Each kiosk has two dummy truck wheels, decorated with layered plastic flowers. One layer is missing: a yellow ring that frames the flower at the centre.

Everything is measured from the wheel's axis. The ring lies on a six-petalled acrylic flower, 228 across and 3 mm thick, which is solid out to 89 mm radius. The flower to be framed is 84 across and 6 mm thick, with six petals, one pointing straight up. It lies on the same surface and should stay the foremost layer. A visible gap between the two should follow the petals.

There is no load beyond a child's hand. The kiosk stands indoors. Make 400 a year, with nothing sharp on the outside.

The ring is decoration that has to survive small hands, so I keep it flat and wide. It is cut by laser from 5 mm yellow acrylic, 1 mm lower than the centre flower, which therefore stands out in front.

The outside is a plain disc of 122 mm. At 61 mm radius it lies wholly on the solid middle of the layer below, whose petals still show around it.

The window repeats the centre flower's shape at 92 mm across. The gap is 4 mm at the petal tips and about 2 mm in the valleys, enough to hide a small error in placing. Opposite the tips 61 − 46 = 15 mm of material remains, so the ring does not snap in handling.

Cut plain, the ring would be too sharp for small hands: its front edges would be square, and six points of about 83° would stand into the window without a radius. So these points are rounded to 1 mm radius, and all front edges have a 0.5 mm break. A radius of only 0.5 mm would be used up by the break, which would leave the points sharp in front. The break is milled after laser cutting and before annealing.

Solvent cement bonds acrylic to acrylic over the whole back, and no screw shows. The laser leaves stress in the edges, which the cement would craze, so the ring and the flower below it are annealed before bonding, at about 80 °C and with slow cooling.

CAD program (OpenSCAD, mm):

```openscad
/* Wheel hub. */

$fn = 192;

eps = 0.01;

// for small hands; the radius is the larger, so that the break leaves the points round in front
point_r = 1;
front_break = 0.5;

thick = 5;
hub_d = 122;
flower_d = 92;

function polar(r, a) = r * [cos(a), sin(a)];

// A flower with one petal up; the points that stand in between its petals are rounded to r.
// grow moves the whole outline outwards.
function rounded_flower(d, r, petals = 6, grow = 0) =
    let (
        petal = 0.2 * d,
        turn = 360 / petals,
        centre = 0.3 * d,
        along = centre * cos(turn / 2),
        pin = along + sqrt(pow(petal + r, 2) + pow(along, 2) - pow(centre, 2)),  // the middle of a point's round
        to_pin = polar(pin, 90 + turn / 2) - [0, centre],
        swing = atan2(to_pin[1], to_pin[0]) - 90,  // half the angle of a petal's arc
        bend = swing - turn / 2,                   // half the angle of a point's round
        n = $fn / 2,
        m = $fn / 8
    )
    [
        for (k = [0 : petals - 1])
            let (up = 90 + k * turn, valley = up + turn / 2)
            each concat(
                [for (i = [0 : n])
                    polar(centre, up) + polar(petal + grow, up - swing + 2 * swing * i / n)],
                [for (i = [1 : m - 1])
                    polar(pin, valley) + polar(r - grow, valley + 180 + bend - 2 * bend * i / m)]
            )
    ];

// The flower's window, with its front edge broken.
module flower_window() {
    levels = [  // height, grow
        [-eps, 0],
        [thick - front_break, 0],
        [thick + eps, front_break + eps]
    ];
    n = len(rounded_flower(flower_d, point_r));
    top = (len(levels) - 1) * n;

    polyhedron(
        points = [
            for (level = levels)
                for (p = rounded_flower(flower_d, point_r, grow = level[1]))
                    [p[0], p[1], level[0]]
        ],
        faces = concat(
            [[for (i = [0 : n - 1]) i]],
            [[for (i = [n - 1 : -1 : 0]) top + i]],
            [for (j = [0 : len(levels) - 2], i = [0 : n - 1])
                let (a = j * n + i, b = j * n + (i + 1) % n)
                [a, a + n, b + n, b]]
        ),
        convexity = 8
    );
}

module disc() {
    r = hub_d / 2;
    rotate_extrude()
        polygon([
            [0, 0],
            [r, 0],
            [r, thick - front_break],
            [r - front_break, thick],
            [0, thick]
        ]);
}

// A flat-cut piece that stands on y = 0 and faces the front.
module wheel_hub() {
    rotate([90, 0, 0])
        difference() {
            disc();
            flower_window();
        }
}

wheel_hub();
```
